Under the base plate of a palletizing robot, the controller's cables and an air hose arrive from below, and the arm's own lines leave again. Design the box where they meet, for 400 robots a year in dusty brickworks. It hangs from two M8 threads 316 mm apart; round their midpoint there is room for 440 mm along that line and 200 mm across. It carries an M63 and an M50 socket, four M40 glands, an M12 gland, an M20 air union and an M6 earth stud. Inside go a cell holder, 82 x 128 mm, on two M4 screws 60 mm apart, and an 80 x 56 mm board with holes on 70 x 46 mm. Flat plates close both ends. A gasketed lid, 150 x 396 mm, closes one long side with eight M4 screws, in two rows 126 mm apart, at 60 and 175 mm either side of the middle.

Everything the box carries needs a hole in a flat wall, so one laser-cut sheet with four bends does the work. I take 2 mm DC01, painted after the end plates are welded on.

The section is a C, 154 mm high, 118 mm deep and 380 mm long. Its roof has the two 9 mm holes for the M8 screws. All sockets, glands and the air union sit in the floor, so the cables hang straight down and dust can't settle on their entries. Board, cells and earth stud are on the back wall, opposite the lid, where a hand reaches them.

The two outer bends turn 20 mm lips inward. They are made first, as no punch reaches them once the C is closed. The lips stiffen the open side and give the gasket a flat seat, with the eight screw positions on their middle lines. The mouth between them is 106 mm, so the 82 mm cell holder passes. The holes in the lips are 7.1 mm, for pressed-in standoffs that limit how far the lid squeezes the gasket.

CAD program (FreeCAD, mm):

```python
"""Connector box, drawn with its open side down (-Z): the roof looks along +X, Y runs along the box, and the midpoint between the M8 threads is at (24, 0, 59)."""

import FreeCAD as App
import Part
from FreeCAD import Vector


def grid(across, along):
    """The four corners of a centred rectangle, anticlockwise."""
    return [(-across / 2, -along / 2), (across / 2, -along / 2), (across / 2, along / 2), (-across / 2, along / 2)]


class Folded:
    """Sheet with parallel bends at a radius of its thickness: the flats' lengths, the angles between them, and holes (flat, along, across, d)."""

    def __init__(self, thick, width, flats, angles, holes):
        self.thick = thick
        self.width = width
        self.flats = flats
        self.angles = angles
        self.holes = holes

    def places(self):
        """Where each flat starts, on its underside."""
        places = [App.Placement()]
        for length, angle in zip(self.flats, self.angles):
            centre = 2 * self.thick if angle > 0 else -self.thick
            bend = App.Placement(Vector(length, 0, 0), App.Rotation(Vector(0, 1, 0), -angle), Vector(0, 0, centre))
            places.append(places[-1] * bend)
        return places


BOX_SCREW_Y = 158
BOARD_HOLES = grid(70, 46)
BOARD_AT, CELLS_AT, EARTH_AT, CELL_SCREWS = (64, 75), (64, -70), (117, 0), [(0, -30), (0, 30)]
SOCKET_THREADS, SOCKET_Y = (63, 50), (-42, 42)  # power and signals: their shells differ, so that neither cable fits the other's socket
GLAND, GLAND_Y, AIR_AT, SWITCH_GLAND_AT = 40, (-106, BOX_SCREW_Y, 106, -BOX_SCREW_Y), (92, 0), (95, 76)  # shoulder, elbow, wrist, swing
LIP = 20
BOX_MOUTH = 106
COVER_STOP = 7.1
LIP_SCREWS = [(LIP / 2, y) for y in (-175, -60, 60, 175)]
BOX = Folded(2, 380, [LIP, 110, BOX_MOUTH + 2 * LIP, 110, LIP], [90, 90, 90, 90], [
    *[(1, 55, y, 9) for y in (-BOX_SCREW_Y, BOX_SCREW_Y)],
    *[(2, BOARD_AT[0] + x, BOARD_AT[1] + y, 4.2) for x, y in BOARD_HOLES],
    *[(2, CELLS_AT[0] + x, CELLS_AT[1] + y, 5.4) for x, y in CELL_SCREWS], (2, *EARTH_AT, 6),
    *[(lip, x, y, COVER_STOP) for lip in (0, 4) for x, y in LIP_SCREWS],
    *[(3, 55, y, d + 0.5) for d, y in zip(SOCKET_THREADS, SOCKET_Y)],
    *[(3, 55, y, GLAND + 0.5) for y in GLAND_Y], (3, *AIR_AT, 20.5), (3, *SWITCH_GLAND_AT, 12.5)])
sheet = BOX

pieces = []
for k, (place, length) in enumerate(zip(sheet.places(), sheet.flats)):
    plate = Part.makeBox(length, sheet.width, sheet.thick, Vector(0, -sheet.width / 2, 0))
    for flat, along, across, d in sheet.holes:
        if flat == k:
            plate = plate.cut(Part.makeCylinder(d / 2, sheet.thick + 2, Vector(along, across, -1)))
    pieces.append(plate.transformed(place.toMatrix()))
    if k < len(sheet.angles):
        up = sheet.angles[k] > 0
        y = sheet.width / 2
        edge = Part.Face(Part.makePolygon([
            Vector(length, -y, 0), Vector(length, y, 0),
            Vector(length, y, sheet.thick), Vector(length, -y, sheet.thick), Vector(length, -y, 0)]))
        bend = edge.revolve(Vector(length, 0, 2 * sheet.thick if up else -sheet.thick),
                            Vector(0, -1 if up else 1, 0), abs(sheet.angles[k]))
        pieces.append(bend.transformed(place.toMatrix()))

result = pieces[0].multiFuse(pieces[1:]).removeSplitter()
Part.show(result)
```
